- Moving part of a spring-closed water valve in a cattle bowl.
- Datum: the valve seat's face; x toward the outlet end.
- Bore ahead of the seat: Ø8, x 0 to 16, with four Ø4 side outlets at x = 4. Up to 15 l/min must pass along it to them.
- Chamber behind the seat: Ø13; the stem is put in from there.
- Seal carried by the stem: a bought rubber washer, bore 5, Ø11 × 3 mm, squeezed 0.3 mm on the seat when shut. It must not be washed off.
- Closing spring: outside Ø10, inside Ø8, its front end at x = −4.7, 17 N shut and 26 N open.
- A plastic lever with a crowned face pushes the other end, at x = 20 when shut, 3 mm inward with up to 60 N. It rolls slightly as it pushes.
- Gritty mains water, 5 bar; 20,000 a year.

The stem has to seal, slide and let water past, all on one axis. It is turned from stainless 303, which cuts freely and resists the water.

From the spring end:

- A spigot, 7.7 mm in diameter, centres the spring.
- The poppet is 11 mm in diameter and 2 mm thick, so it backs the whole washer.
- The washer sits in a groove with a 5.2 mm root, slightly stretched. A 7 mm collar in front stops the flow from pulling it off, yet passes the 8 mm bore.
- The waist is 4.5 mm in diameter and leaves 34 mm² for water. At 60 N it carries only 4 MPa.
- The broad end is 7.9 mm in diameter, with 0.1 mm play in the bore and 8 mm of guidance when shut.

The tip stands 4 mm out of the bore when shut and 1 mm at full stroke, so the lever never reaches the housing. It is flat, because the lever's face is already crowned, and its edge is rounded at 0.6 mm.

The part in OpenSCAD (millimetres):

```openscad
// Stem. The poppet backs the whole seat ring, a collar keeps the ring in its groove, and the broad end runs in the guide.
//
// z runs toward the outlet end, from the poppet's face that the spring presses: z = 0 is the brief's x = -4.7 when shut.

$fn = 96;

SEAT_RING_D = 11;
SEAT_RING_T = 3;
STEM_L = 24.7;
STEM_D = 7.9;
TIP_R = 0.6;
POPPET_L = 2;
ROOT_D = 5.2;
COLLAR_D = 7;
COLLAR_L = 1;
WAIST_D = 4.5;
WAIST_END = 12.7;
PEG_D = 7.7;
PEG_L = 1.5;

poppet = SEAT_RING_D / 2;
root = ROOT_D / 2;
collar = COLLAR_D / 2;
waist = WAIST_D / 2;
end = STEM_D / 2;
groove = POPPET_L + SEAT_RING_T;

// Points of an arc about c, from angle a0 to a1.
function arc(c, r, a0, a1, n = 24) =
    [for (i = [0:n]) let (a = a0 + (a1 - a0) * i / n) c + r * [cos(a), sin(a)]];

// A turned shape from its half section (radius, z).
module revolved(points) {
    rotate_extrude() polygon(points);
}

module stem() {
    revolved(concat(
        [
            [0, -PEG_L], [PEG_D / 2, -PEG_L], [PEG_D / 2, 0],
            [poppet, 0], [poppet, POPPET_L],
            [root, POPPET_L], [root, groove],
            [collar, groove], [collar, groove + COLLAR_L],
            [waist, groove + COLLAR_L + collar - waist], [waist, WAIST_END],
            [end, WAIST_END]
        ],
        arc([end - TIP_R, STEM_L - TIP_R], TIP_R, 0, 90),
        [[0, STEM_L]]
    ));
}

stem();
```
